Design the piece that joins a heavy glass lid to its hinge and stops it when open. Datum is the hinge axis with the lid shut; the lid extends forwards.

The lid's plastic rear edge is 22 mm thick and 200 mm wide. Its underside lies 14 mm below the axis and its rear face 8 mm in front. It has screw bosses for 3.5 mm screws, open downwards, at x 0 and ±80, 13 mm in front of the axis. At each end a 10 mm hinge pin with an M8 thread, 12 mm long, screws in; the hinge ears begin at x ±102. The cabinet top is 23 mm below the axis; in their slots the pins can sit 2 mm lower or 0.8 mm higher.

The lid weighs 40 N, centred 188 mm from the axis. It must come to rest past upright, at 120° at most, and bear a 30 N push at its far edge, 385 mm out. We make 1,000 a year.

Everything needed lies in one cross-section, so this is an extruded profile in aluminium 6063-T6, sawn to 200 mm and drilled. A year's need is only 200 m.

The profile grips the lid's edge in a jaw 22.1 mm high, so the jaw carries the lid's moment and the three screws mainly keep it in place. Web and lower jaw are 3 mm thick. Behind the jaw is a 14 mm round knuckle. Its 6.8 mm bore is already the tapping size for M8, so only the ends are threaded.

A 3 mm tail rises behind and touches the cabinet top at 99°. The weight then tips the lid on to about 113°, where the pins meet the tops of their slots. Push and weight load the tail with about (30 × 385 + 40 × 70) / 9 = 1,600 N. It stands nearly upright there, with the force only about 1.4 mm off its root. Along 200 mm this bends it with some 7 MPa. The tip is rounded to spare the paint.

CAD program (OpenSCAD, mm):

```openscad
// Hinge bar.

$fn = 96;

LID_Z = 263;
LID_H = 22;
LID_REAR = 180;
BAR_HALF = 100;
HINGE_Y = 188;
HINGE_Z = 277;
TAIL = [17, 17];
TAIL_R = 1.5;
PIVOT_THREAD = [8, 1.25];
BAR_SCREWS = [for (x = [-80, 0, 80]) [x, 175]];

KNUCKLE_R = 7;
KNUCKLE_BORE = 6.8;
JAW_T = 3;
PIVOT_L = 12;

eps = 0.01;

// About the hinge axis: a jaw for the surround, the knuckle and the tail.
module bar_section() {
    web = LID_REAR + 0.2 - HINGE_Y;
    low = LID_Z - HINGE_Z;
    high = LID_Z + LID_H - HINGE_Z;

    difference() {
        union() {
            polygon([
                [-18, low], [-18, low - JAW_T],
                [web + JAW_T, low - JAW_T], [web + JAW_T, high],
                [web + 8, high + 1.5], [web + 7, high + 4.5],
                [-25, high + 1.8], [-25, high + 0.1],
                [web, high + 0.1], [web, low]
            ]);
            hull()
                for (p = [[web + 7.5, high + 3], TAIL])
                    translate(p) circle(TAIL_R);
            circle(KNUCKLE_R);
        }
        circle(KNUCKLE_BORE / 2);
    }
}

module bar() {
    difference() {
        rotate([90, 0, 90])
            linear_extrude(2 * BAR_HALF, center = true)
                bar_section();

        // pivot holes, one in each end
        for (s = [0, 1])
            mirror([s, 0, 0])
                translate([BAR_HALF - PIVOT_L - 3, 0, 0])
                    rotate([0, 90, 0])
                        cylinder(h = PIVOT_L + 3 + eps, r = PIVOT_THREAD[0] / 2);

        // screw holes through the jaw
        for (p = BAR_SCREWS)
            translate([p[0], p[1] - HINGE_Y, LID_Z - HINGE_Z - JAW_T - 1])
                cylinder(h = JAW_T + 1 + eps, r = 2);
    }
}

bar();
```
